- Anchors the closed end of a hydraulic cylinder that tilts a drilling machine's beam.
- Datum: the pin's axis.
- The pin is 70 mm. A bronze bush round it, 80 mm outside and 70 mm long, is pressed into this part.
- The part swings between two lugs that stand 74 mm apart.
- The cylinder's end is a steel disc, 145 mm across, whose face lies 80 mm from the datum. The part is welded to it.
- Load: 314 kN pulling, 258 kN pushing.
- Grease must reach the bush through an M6 nipple, square to the cylinder.
- Wet, gritty surroundings.
- 120 a year.

At 314 kN the section beside the bush decides the head. A 65 mm radius round the 80 mm bore leaves 25 mm each side. Over 70 mm of width, less the grease hole, that is 3,370 mm², so 93 MPa. The same width supports the whole bush and leaves 2 mm to each lug.

The neck is still 116 mm wide where it meets the disc, which gives 372 mm of weld round its foot. Its corners lie 67.7 mm from the cylinder's axis, so they stay inside the disc's 72.5 mm and leave a ledge for the fillet.

S355 welds well to the cylinder's end. The block is milled from 70 mm plate and bored. A 6 mm threaded hole, carried on at 4.2 mm, breaks into the bore at the middle of the bush.

The model, in build123d:

```python
"""Tilt foot eye."""

import math
from build123d import *

UP = Vector(0, 0, 1)
REAR = Vector(1, 0, 0)
RIGHT = Vector(0, 1, 0)


def polar(radius, angle, centre=(0, 0)):
    return centre[0] + radius * math.cos(math.radians(angle)), centre[1] + radius * math.sin(math.radians(angle))


GREASE_WAY = 4.2
BIG_BUSH_D = 80
BIG_EYE_W = 70
BIG_EYE_R = 65
BIG_EYE_NECK = 80
TOP = (Align.CENTER, Align.CENTER, Align.MAX)


def aim(way, x=0, y=0, z=0):
    """A place whose z points that way; its y is up, if it can be."""
    return Location(Plane((x, y, z), x_dir=REAR if way.Z else UP.cross(way), z_dir=way))


def outline(corners, cut=fillet):
    """A polygon of (x, y) or (x, y, size): a corner with a size is rounded, or chamfered."""
    points = [c[:2] for c in corners]
    if sum(a[0] * b[1] - a[1] * b[0] for a, b in zip(points, points[1:] + points[:1])) < 0:
        points.reverse()
    with BuildSketch() as sketch:
        Polygon(*points, align=None)
        for x, y, size in (c for c in corners if len(c) == 3 and c[2]):
            cut(sketch.vertices().sort_by_distance((x, y, 0))[0], size)
    return sketch.sketch


def belt(circles):
    """The outline of a belt laid anticlockwise round circles (x, y, r)."""
    ways = [math.degrees(math.atan2(b[1] - a[1], b[0] - a[0]) - math.acos((a[2] - b[2]) / math.dist(a[:2], b[:2])))
            for a, b in zip(circles, circles[1:] + circles[:1])]
    with BuildSketch() as sketch:
        with BuildLine():
            for k, (a, b) in enumerate(zip(circles, circles[1:] + circles[:1])):
                if a[2]:
                    CenterArc(a[:2], a[2], ways[k - 1], (ways[k] - ways[k - 1]) % 360)
                Line(polar(a[2], ways[k], a), polar(b[2], ways[k], b))
        make_face()
    return sketch.sketch


def plate(thickness, shape, *windows):
    """Extrudes a sketch or a list of corners evenly about z = 0, and cuts the windows out."""
    for k, s in enumerate((shape, *windows)):
        extrude(outline(s) if isinstance(s, list) else s, thickness / 2, both=True, mode=Mode.SUBTRACT if k else Mode.ADD)


def bore(d, depth, places):
    """Holes into the faces at those places; one of a screw's own diameter is tapped."""
    with Locations(*places):
        Cylinder(d / 2, depth, align=TOP, mode=Mode.SUBTRACT)


def holes(d, points):
    """Holes right through, along z."""
    with Locations(*points):
        Cylinder(d / 2, 2000, mode=Mode.SUBTRACT)


def grease_holes(depth, places):
    bore(6, 14, places)
    bore(GREASE_WAY, depth, places)


def eye(width, radius, bush, neck, half):
    plate(width, belt([(0, 0, radius), (neck, -half, 0), (neck, half, 0)]))
    holes(bush, [(0, 0)])
    grease_holes(radius / 2, [aim(RIGHT, 0, radius)])


with BuildPart() as p:
    eye(BIG_EYE_W, BIG_EYE_R, BIG_BUSH_D, BIG_EYE_NECK, 58)

result = p.part
```
